A 24 kg starter battery, 353 mm long and 175 mm wide, stands on a 6 mm sponge mat, 350 mm by 165 mm, in a steel tray and must be held down at both ends by its moulded foot ledge. From the end face of the battery and the tray's floor: the ledge reaches 12 mm inward and its top should be held at 24 mm, which squeezes the mat by 2 mm; an M6 thread lies 20 mm outward, and the floor ends at 44 mm. Jolts of 2 g put about 240 N of lift on each end, acid mist is possible, and 800 pieces are needed a year.

A folded Z does the whole job: lip on the ledge, web down, foot on the floor. When the screw brings the foot down, the lip's underside is at 24 mm, so the mat's squeeze is set by the part and not by the fitter.

I cut it from 3.04 mm S235, 110 mm wide. The lip reaches 11 mm over the ledge, 1 mm short of the case. The web stands 4 mm off the battery's end, just the inside bend radius, so all 11 mm bear flat.

The foot runs 20 mm past the centre of its 6.6 mm hole. With 240 N at the lip's tip, 31 mm from the screw, the foot bends by 7.4 N m; its section beside the hole sees 47 MPa. The squeezed mat pushes as well: at 20 kPa it gives 1155 N, which leaves 460 N on each end once the battery's weight is taken off. With the jolt that makes 700 N, 21.7 N m and 136 MPa, and S235 yields at 235 MPa. A firm sponge at 50 kPa would bring 305 MPa and bend the foot for good, so the mat must be a soft grade that pushes back with at most 20 kPa when squeezed to 4 mm.

Tumbling takes the burrs off before they touch the case. The zinc plating that I chose keeps off damp but not acid mist, which dissolves it: the clamp must get an epoxy powder coat instead, about 0.08 mm thick.

The part in build123d (millimetres):

```python
"""Battery clamp. x runs from the battery's middle, so its end face is at 176.5; z runs up from the tray's floor."""

from math import radians, sin, tan
from build123d import *

STAND_T = 3.04
BATTERY_SIZE = (353, 175, 190)
BATTERY_LIFT = 4  # the clamps press the sponge mat down to this
X, Y, Z = Vector(1, 0, 0), Vector(0, 1, 0), Vector(0, 0, 1)
WAYS = {"x": X, "y": Y, "z": Z}


def across(axis, at):
    return {"x": Plane.YZ.offset(at), "y": Plane.XZ.offset(-at), "z": Plane.XY.offset(at)}[axis]


def both(half):
    return -half, half


def blended(points, radii, close=False):
    """A line through points, with a tangent arc at each corner that has a radius."""
    points, spans = [Vector(p) for p in points], []
    for k, (p, r) in enumerate(zip(points, radii)):
        if r and (close or 0 < k < len(points) - 1):
            a, b = (points[k - 1] - p).normalized(), (points[(k + 1) % len(points)] - p).normalized()
            half = radians(a.get_angle(b)) / 2
            spans.append((p + a * (r / tan(half)), p + (a + b).normalized() * (r / sin(half) - r), p + b * (r / tan(half))))
        else:
            spans.append((p,))
    edges = []
    for k, span in enumerate(spans):
        if len(span) == 3:
            edges.append(Edge.make_three_point_arc(*span))
        onward = spans[(k + 1) % len(spans)][0]
        if (close or k < len(spans) - 1) and (onward - span[-1]).length > 1e-6:
            edges.append(Edge.make_line(span[-1], onward))
    return Wire(edges)


def outline(*points):
    """A sketch from corners (u, v) or (u, v, radius)."""
    return Sketch([Face(blended([p[:2] for p in points], [p[2] if len(p) > 2 else 0 for p in points], close=True))])


def repeated(sketch, places):
    return Sketch([place * face for face in sketch.faces() for place in places])


def at_centres(sketch, centres):
    return repeated(sketch, [Pos(*centre) for centre in centres])


def discs(d, centres=((0, 0),), bore=0):
    with BuildSketch() as s:
        Circle(d / 2)
        if bore:
            Circle(bore / 2, mode=Mode.SUBTRACT)
    return at_centres(s.sketch, centres)


def pad(axis, span, sketch, mode=Mode.ADD):
    """Extrudes a sketch over a span of an axis, or of a plane's normal."""
    low, high = sorted(span)
    plane, way = (axis.offset(low), axis.z_dir) if isinstance(axis, Plane) else (across(axis, low), WAYS[axis])
    return extrude(plane * sketch, high - low, dir=way, mode=mode)


def cut(axis, span, sketch):
    pad(axis, span, sketch, Mode.SUBTRACT)


def fold(axis, span, line, t, r=None):
    """Folded sheet: line is one of its faces, the metal lies to the left of it (to the right if t is negative)."""
    r = r or bend_radius(abs(t))
    points = [Vector(p) for p in line]
    lefts = [Z.cross(b - a).normalized() for a, b in zip(points, points[1:])]
    face, back = [], []
    for p, a, b in zip(points, [lefts[0], *lefts], [*lefts, lefts[-1]]):
        q, bend = p + (a + b) * (t / (1 + a.dot(b))), a.cross(b).Z * t
        radii = (0, 0) if abs(bend) < 1e-9 else (r + abs(t), r) if bend > 0 else (r, r + abs(t))
        face.append((p.X, p.Y, radii[0]))
        back.append((q.X, q.Y, radii[1]))
    pad(axis, span, outline(*face, *reversed(back)))


def bend_radius(t):
    return 2 if t < 2 else 4 if t < 4 else 6 if t < 6 else 10


CLEARANCE = {2.9: 3.4, 4: 4.5, 4.2: 5, 5: 5.5, 6: 6.6, 8: 9, 10: 11, 12: 13.5}
BATTERY_LEDGE = 20

edge, ledge = BATTERY_SIZE[0] / 2, BATTERY_LIFT + BATTERY_LEDGE
with BuildPart() as p:
    fold("y", both(55), [(edge - 11, ledge), (edge + 4, ledge), (edge + 4, 0), (edge + 40, 0)], STAND_T)
    cut("z", (0, STAND_T), discs(CLEARANCE[6], [(edge + 20, 0)]))

result = p.part
```
